At each end of a lead screw, a plastic slide must meet something soft if the electronic stops fail. One piece should serve both ends.

Datum: the screw's axis.
- The screw is 12 mm in diameter. At one end its bush has a flange 15 mm across and 1 mm thick; at the other the end plate has an 18 mm hole.
- The channel's floor is 14 mm from the axis, its side walls 16 mm.
- The slide's flat end reaches at least 14 mm from the axis on every side, apart from a 13 mm hole for the screw and a 4.3 mm slot that begins 8.5 mm above the axis.
- When the electronic stop trips, the slide can be as near as 8 mm to the end wall. It must not touch the buffer before that.
- The drive pushes with up to 1,040 N.
- 4,000 a year.

A flat ring round the screw takes the push evenly and keeps the slide square. It is cut from 5 mm EPDM sheet on a steel-rule die, a cheap tool for a plain shape.

The bore is 16 mm, so the ring lies flat round the 15 mm flange and stays clear of the screw by 2 mm. The sheet is self-adhesive, and each ring is stuck to its end wall, centred on the screw: a loose one could slip 2 mm sideways and rub on the screw. The outside is 26 mm, which leaves 1 mm to the channel's floor.

Thickness is a balance between cushion and stroke. At 5 mm the ring leaves 3 mm between the latest electronic stop and first contact.

At the end with the 18 mm hole, the ring is backed over π/4 × (26² - 18²) = 276 mm². The full push gives 1,040 / 276 = 3.8 MPa. That is high for rubber, and acceptable only because it happens after a fault.

CAD program (CadQuery, mm):

```python
"""End buffer."""

import cadquery as cq

END_BUFFER = (16, 26, 5)  # bore, outside and thickness of the rubber ring at each end of the screw


def ring(bore, outside, length):
    return cq.Workplane("XY").circle(outside / 2).circle(bore / 2).extrude(length)


result = ring(*END_BUFFER)
```
